A 3 kg robot vacuum cleaner drives on two wheels and must pull itself over door thresholds and carpet edges. This part is the tread of one wheel.

- It sits on a polypropylene rim, 12.2 mm wide overall. The rim has a channel with its bed at 54.6 mm diameter, 9.0 mm wide, opening to 9.2 mm between flanges of 58 mm diameter.
- Outside diameter: 65 mm, because the cleaner counts travel by it.
- No wider than the rim.
- Load: 12 N from the floor, with 0.25 N m at thresholds and 0.67 N m if the wheel jams. It must not turn on the rim.
- It should roll quietly on hard floors.
- Yearly need: 200,000, with no fitting by hand.

TPE is shot straight onto the rim, which removes the job of stretching a ring over it. The bond is hardly loaded: a jam gives 670 / 27.3 = 25 N over π × 54.6 × 9 = 1,540 mm². The channel's flanges hold the tyre sideways.

For edges and carpet there are 22 lugs, 5.5 mm wide and 2.3 mm high (2.4 mm to the top of the parting bead), with up to 2.8 mm of rubber under the grooves. The gaps are 204 / 22 - 5.5 = 3.8 mm at the tread. With the lugs' 0.7 mm edge radii the wheel drops about 0.1 mm between two lugs, which keeps it quiet.

The mould parts round the middle of the tread, so the lugs fall away by 1.5 degrees to both sides, and a bead 0.1 mm high marks the parting. The tyre is 10.6 mm wide and laps a little over each flange.

The part in CadQuery (millimetres):

```python
"""Tyre."""

import math
import cadquery as cq

TYRE_D = 65
TYRE_W = 10.6
TYRE_DRAFT = 1.5
LUGS = 22
LUG_W = 5.5
LUG_H = 2.4
LUG_FLANK = 3
LUG_EDGE_R = 0.7
LUG_ROOT_R = 0.6
TREAD_SEAM = 0.1  # the bead that the mould's parting leaves round the middle of the tread
RIM_W = 12.2
RIM_FLANGE_D = 58
RIM_FLANGE_T = 1.5
RIM_BED_D = 54.6


def slope(degrees):
    return math.tan(math.radians(degrees))


def rim_channel():
    """The tyre's seat in the rim, as corners (r, z) from the inner flange to the outer one."""
    side = RIM_W / 2 - RIM_FLANGE_T
    return [(RIM_FLANGE_D / 2, -side), (RIM_BED_D / 2, -side + 0.1), (RIM_BED_D / 2, side - 0.1), (RIM_FLANGE_D / 2, side)]


def lug_flanks(foot, width):
    """The wedge between a lug's flanks, from radius foot to beyond the tread, width across at the tread."""
    ends = [(r, width / 2 + (TYRE_D / 2 - r) * slope(LUG_FLANK)) for r in (foot, TYRE_D / 2 + 1)]
    return cq.Workplane("XY").polyline([(r, -y) for r, y in ends] + ends[::-1]).close()


def lug_root(root):
    """The blends between a lug's flanks and the tread at radius root; their ends lie just under both."""
    flank, sunk = LUG_W / 2 + LUG_H * slope(LUG_FLANK), 0.05
    toe_y = flank + LUG_ROOT_R
    toe, heel = (math.sqrt(root**2 - toe_y**2) - sunk, toe_y), (root + LUG_ROOT_R, flank - 2 * sunk)
    return (
        cq.Workplane("XY")
        .moveTo(toe[0] - LUG_ROOT_R, toe_y)
        .lineTo(*toe)
        .radiusArc(heel, -2 * LUG_ROOT_R)
        .lineTo(heel[0], -heel[1])
        .radiusArc((toe[0], -toe_y), -2 * LUG_ROOT_R)
        .lineTo(toe[0] - LUG_ROOT_R, -toe_y)
        .close()
    )


def make_tyre():
    half, top, root = TYRE_W / 2, TYRE_D / 2 - TREAD_SEAM, TYRE_D / 2 - LUG_H
    lean = half * slope(TYRE_DRAFT)
    foot = root - 0.8
    seam = [(root + out * TREAD_SEAM, way * 1.5 * TREAD_SEAM) for out, way in ((0, 1), (1, 1), (1, -1), (0, -1))]
    bead = (
        lug_flanks(foot + TREAD_SEAM, LUG_W + 2 * TREAD_SEAM)
        .extrude(3 * TREAD_SEAM)
        .translate((0, 0, -1.5 * TREAD_SEAM))
        .intersect(cq.Workplane("XY").cylinder(TYRE_W, TYRE_D / 2))
        .edges("|Z")
        .edges(">X")
        .fillet(LUG_EDGE_R + TREAD_SEAM)
    )
    lug = (
        lug_flanks(foot, LUG_W)
        .extrude(half, taper=TYRE_DRAFT)
        .intersect(cq.Workplane(obj=cq.Solid.makeCone(top, top - lean, half)))
        .edges()
        .filter(lambda edge: edge.Center().z > 1 and edge.Center().x > foot + 0.5)
        .fillet(LUG_EDGE_R)
        .union(lug_root(root).extrude(half - LUG_EDGE_R / 2, taper=TYRE_DRAFT))
        .mirror("XY", union=True)
        .union(bead)
    )
    lugs = cq.Workplane("XY").polarArray(0, 0, 360, LUGS).eachpoint(lambda place: lug.val().moved(place))
    return (
        cq.Workplane("XZ")
        .polyline([*rim_channel(), (RIM_FLANGE_D / 2, half), (root - lean, half), *seam, (root - lean, -half), (RIM_FLANGE_D / 2, -half)])
        .close()
        .revolve(360, (0, 0, 0), (0, 1, 0))
        .union(lugs)
    )


result = make_tyre()
```
